Under the steel cover of a mains power supply we need insulation: parts at 400 V come within 1 mm of it. Datum is the case's left side and the outer face of the panel that holds the inlet; x across, y rearward.

The live parts that come near it lie between y 33 and 156. Behind that there is only 12 V.

The cover's underside is flat, apart from panels that stand 0.3 down from it. Neighbours to keep clear of:
- the left wall's inner face at x 1.6
- a bent lip of the cover, which ends at y 27.9
- screw tabs on the right, from x 78
- two earthing springs, 4.4 wide, centred at x 15.1 and 33.2, which dip through the cover up to y 40. No live part lies close below them.

There is at most 0.9 of height for it under the lowest panels. It must be flame-retardant and stay put in warm air. 200,000 a year.

Film does this in the least height. Polycarbonate V0, 0.4 thick, self-adhesive, lies across the cover's lowered panels and leaves about half a millimetre above the tallest part.

The sheet runs from x 2.6 to 77 and from y 28.5 to 160. It stays 1 mm off the left wall and the screw tabs, 0.6 behind the bent lip, and 4 mm past the last live part.

The earthing springs must move freely, and film under them would hold them up. A notch from the front edge, x 10.7 to 37.6 and back to y 42.8, leaves both free with more than 2 mm round them. One notch for the pair keeps the outline simple.

Corners are rounded 2, all but the two at the notch's mouth, so they don't lift or tear. The outline is one stroke of a steel-rule die.

CAD program (CadQuery, mm):

```python
"""Top liner."""

import cadquery as cq

CLIP_X = (15.1, 33.2)
CLIP_W = 4.4
CLIP_Y = 35.6
CLIP_SPAN = 7.2
PCB_X0 = 2.6
PCB_Y0 = 28.5
FILM = 0.4


def patch(x0, x1, y0, y1, r):
    return (
        cq.Workplane("XY")
        .box(x1 - x0, y1 - y0, FILM, centered=False)
        .edges("|Z")
        .fillet(r)
        .translate((x0, y0, 0))
    )


liner = patch(PCB_X0, 77, PCB_Y0, 160, 2).cut(
    patch(CLIP_X[0] - CLIP_W, CLIP_X[1] + CLIP_W, 0, CLIP_Y + CLIP_SPAN, 2)  # the clips sink in here
)

result = liner
```
